A vacuum gauge head ships with its flange covered and stands on the bench in that cover, contacts upward. Design the cover, for 5,000 heads a year.

Zero is the flange's seal face, with the head above it. The flange is 30 mm across and its rim 3 mm high, with a 0.4 mm chamfer at the seal face. Behind the rim the back slopes in and up at 15°. The head is 45 mm tall and weighs 38 g.

The cover must keep dust out of the 17 mm opening, leave the fine-turned seal face unscratched, and sit without rattle. A thumb pushes it on with no more than 50 N, and a hand takes it off without tools. It may be 36 mm across and reach 5 mm below the face. It comes off before any bake-out.

The flange's rim is a ready catch, so the cap snaps over it. That needs a soft plastic which stretches and cannot scratch steel: LDPE, injection moulded.

The inner bead is 29.5 mm across, so it overlaps the rim by 0.25 mm a side and stretches 1.7% to pass it. Between bead and floor the moulding core is up to 30.3 mm across, so the bead stretches 2.7% to strip off, and the tool needs no moving parts for the undercut.

A 16° lead-in opens to 30.2 mm at the mouth. The bead's inner side is a 30° ramp that the rim holds 0.1 mm open a side, which pulls the floor against the seal face and stops rattle. Pushing on should take 33 to 41 N, an estimate to be tested. Pulling off square takes more, so it is best peeled.

The side wall is about 0.8 mm and the floor 1 mm, with 1° of draft outside. A foot ring 1 mm high keeps the head steady.

The part in FreeCAD (millimetres):

```python
"""Dust cap. Heights count from the underside of its foot ring; the flange's seal face lies at FACE_Z, 2 mm up."""

from math import radians, tan

import FreeCAD as App
import Part
from FreeCAD import Vector

FLANGE_D = 30
RIM_T = 3
EDGE = 0.2
CAP_D, CAP_H, CAP_DRAFT, CAP_EDGE_R = 32, 6.5, 1, 0.5
CAP_BEAD_D, CAP_MOUTH_D = 29.5, 30.2
CAP_BORE, CAP_FLOOR, CAP_RAMP, CAP_CORNER_R = 30.3, 1, 30, 0.35
CAP_GRIP = 0.2  # the rim spreads the bead's ramp by this, which holds the floor on the seal face
FOOT_W, FOOT_H, FOOT_DRAFT = 0.8, 1, 5
FACE_Z = FOOT_H + CAP_FLOOR


def rings(part, d):
    """The circular edges of diameter d."""
    return [e for e in part.Edges
            if isinstance(e.Curve, Part.Circle) and abs(2 * e.Curve.Radius - d) < 1e-3]


def cap_room():
    """The cap's inside: floor, bore, and the bead that snaps behind the flange's rim, with its lead-in."""
    def ramp(d):
        return Vector(d / 2, 0, FACE_Z + RIM_T + (FLANGE_D - CAP_GRIP - d) / 2 / tan(radians(CAP_RAMP)))

    profile = Part.makePolygon([
        Vector(0, 0, FACE_Z),
        Vector(CAP_BORE / 2 - RIM_T * tan(radians(CAP_DRAFT)), 0, FACE_Z),
        ramp(CAP_BORE),
        ramp(CAP_BEAD_D),
        Vector(CAP_MOUTH_D / 2, 0, CAP_H),
        Vector(0, 0, CAP_H),
        Vector(0, 0, FACE_Z),
    ])
    room = Part.Face(profile).revolve(Vector(0, 0, 0), Vector(0, 0, 1), 360)
    circles = [e for e in room.Edges if isinstance(e.Curve, Part.Circle)]
    circles.sort(key=lambda e: e.CenterOfMass.z)
    return room.makeFillet(CAP_CORNER_R, circles[:2])


foot_d = CAP_D - 2 * CAP_H * tan(radians(CAP_DRAFT))
cap = Part.makeCone(foot_d / 2, CAP_D / 2, CAP_H)
cap = cap.makeFillet(CAP_EDGE_R, rings(cap, foot_d) + rings(cap, CAP_D))

# it stands on a foot ring
recess_r = foot_d / 2 - FOOT_W
cap = cap.cut(Part.makeCone(recess_r, recess_r - FOOT_H * tan(radians(FOOT_DRAFT)), FOOT_H))
cap = cap.makeFillet(CAP_CORNER_R, [e for e in cap.Edges if abs(e.CenterOfMass.z - FOOT_H) < EDGE])

cap = cap.cut(cap_room())

result = cap
Part.show(result)
```
